- Squeezes a rubber grip onto the wires where they leave a robot joint, so that they twist inside the joint and not at their plugs.
- Datum: the front face of the output flange. The grip sits in a 17 mm recess there. Its cone stands 1.5 mm proud and narrows from 17 to 14 mm.
- The flange has two M2 threads on a 26 mm circle, at 90° and 270°.
- A ring of screw heads round the place leaves 39 mm free.
- Two of the three in each arm also carry a plug bracket, held by the same two screws.
- The wires, a bundle of up to 4.2 mm, are already through the joint; their bare contacts must pass this part.
- 900 a year.

Two M2 screws and a soft rubber grip load this part only lightly, so it is acetal, turned from rod and drilled; at this size that is a short lathe job.

The inside is a cone that matches the grip but is 0.6 mm smaller, opening from 13.4 to 16.4 mm over 1.5 mm. As the two screws pull the sleeve down on the flange, the cone presses the rubber inward by 0.3 mm all round. The flange face stops it, so every grip gets the same squeeze without a torque setting.

Above the cone a 1 mm land keeps the 13.4 mm opening, wide enough for the bare contacts. That makes the sleeve 2.5 mm thick. Its outside is 31 mm: the 3.8 mm screw heads sit fully on it, 1.3 mm of wall remains outside the holes, and it stays clear of the surrounding heads.

The part in CadQuery (millimetres):

```python
"""Large cable sleeve. Its z = 0 is the front face of the output flange, and it stands out from there toward -z."""

import cadquery as cq

BREAK = 0.3
CLEAR = {2: 2.4, 2.5: 2.9, 3: 3.4, 4: 4.5, 5: 5.5, 6: 6.6, 8: 9, 10: 11}

SLEEVE_M, SLEEVE_COLLAR = 2, 2.5
GRIP_CONE = 1.5
GRIP_SQUEEZE = 0.6

tube = 17
sleeve_circle = 26
sleeve_rim = sleeve_circle + 5

mouth, throat = tube - GRIP_SQUEEZE, tube - GRIP_SQUEEZE - 2 * GRIP_CONE

sleeve = (
    cq.Workplane("XZ")
    .polyline([
        (throat / 2, -SLEEVE_COLLAR),
        (sleeve_rim / 2, -SLEEVE_COLLAR),
        (sleeve_rim / 2, -BREAK),
        (sleeve_rim / 2 - BREAK, 0),
        (mouth / 2, 0),
        (throat / 2, -GRIP_CONE),
    ])
    .close()
    .revolve(360, (0, 0), (0, 1))
    # screw holes
    .faces("<Z")
    .workplane(origin=(0, 0, 0))
    .polarArray(sleeve_circle / 2, 90, 360, 2)
    .hole(CLEAR[SLEEVE_M])
)

result = sleeve
```
